A 16 mm cable harness climbs the outside of a robot's shoulder and has to turn inward through a 40 mm hole on the joint's axis. This cover shields the turn from spatter and knocks and holds the end of the harness's jacket. Taking the hole's axis and the flat metal face around it (136 mm across) as datum, the harness comes up from below with its centre 28 mm in front of the face. A grip grommet for a 19 mm hole, with a 23 mm lip, ends the jacket; beyond it seven 4.5 mm cables, a bundle 13.5 mm across, bend into the hole. Neither side moves. The harness pulls only with its own weight, and ten covers are wanted a year.

A closed dome with a tube entering from the side would need a mould with a side core. At ten a year it is sintered from PA12 in one piece.

The dome is 54 mm across with a 3 mm wall, so its 48 mm inside covers the 40 mm hole. It is 40 mm deep. The bundle's outer side lies at 28 + 6.75 = 34.75 mm, under a roof at 37 mm. The outer edge is rounded to 16 mm and the inner to 13 mm, which keeps the wall even and leaves no corner to catch. Only the nozzle's hole, whose top lies at 28 + 9.5 = 37.5 mm, cuts 0.5 mm into the roof as far as the axis; at least 2 mm of wall stays over it.

A 23 mm nozzle points down, its mouth 32 mm from the axis. It matches the grommet's lip and has the 19 mm hole it grips in.

Three ears take M4 screws on a 64 mm circle: one opposite the nozzle and one 70° to each side of it, where a driver still reaches.

The part in build123d (millimetres):

```python
"""Cable hood. z = 0 is the metal face, and z runs out from it along the hole's axis; up is +y, so the nozzle points toward -y."""

import math
from types import SimpleNamespace as Sizes
from build123d import *

CLEAR = {2.5: 2.7, 3: 3.4, 4: 4.5, 5: 5.5, 6: 6.6, 8: 9, 10: 11}


def around(pcd, angles):
    return [(pcd / 2 * math.cos(math.radians(a)), pcd / 2 * math.sin(math.radians(a))) for a in angles]


HOOD = Sizes(r=27, depth=40, drop=32, nipple=23, hole=19, nipple_at=28, wall=3, ear=10, round=16, screws=around(64, (90, 200, 340)))
DOWN = (Align.CENTER, Align.CENTER, Align.MAX)
UP = (Align.CENTER, Align.CENTER, Align.MIN)
WAYS = {"+X": (1, 0, 0), "-X": (-1, 0, 0), "+Y": (0, 1, 0), "-Y": (0, -1, 0), "+Z": (0, 0, 1), "-Z": (0, 0, -1)}


def on(face, level, spots=((0, 0),), x=None):
    """Places on the face that looks along face ("-Y") at that level; spots are the other two coordinates."""
    k = "XYZ".index(face[1])
    return [Location(Plane((*s[:k], level, *s[k:]), x_dir=WAYS[x or ("+Y" if k == 0 else "+X")], z_dir=WAYS[face])) for s in spots]


def side(y):
    """The x-z plane at y; it extrudes toward -y."""
    return Plane.XZ.offset(-y)


def drill(places, d, depth):
    with Locations(*places):
        Cylinder(d / 2, depth, align=DOWN, mode=Mode.SUBTRACT)


def corners_at(sketch, points):
    return [v for v in sketch.vertices() if any(math.dist((v.X, v.Y), p) < 0.01 for p in points)]


h = HOOD
with BuildPart() as hood:
    Cylinder(h.r, h.depth, align=UP)
    fillet(hood.edges().group_by(Axis.Z)[-1], h.round)
    with BuildSketch(side(0)):
        with Locations((0, h.nipple_at)):
            Circle(h.nipple / 2)
    extrude(amount=h.drop)
    with BuildSketch():
        for spot in h.screws:
            SlotCenterPoint((spot[0] / 2, spot[1] / 2), spot, h.ear)
    extrude(amount=h.wall)
    with BuildSketch(Plane.XZ) as room:
        Rectangle(h.r - h.wall, h.depth - h.wall, align=Align.MIN)
        fillet(corners_at(room, [(h.r - h.wall, h.depth - h.wall)]), h.round - h.wall)
    revolve(axis=Axis.Z, mode=Mode.SUBTRACT)
    drill(on("-Y", -h.drop, [(0, h.nipple_at)]), h.hole, h.drop)
    drill(on("+Z", h.wall, h.screws), CLEAR[4], h.wall)

result = hood.part
```
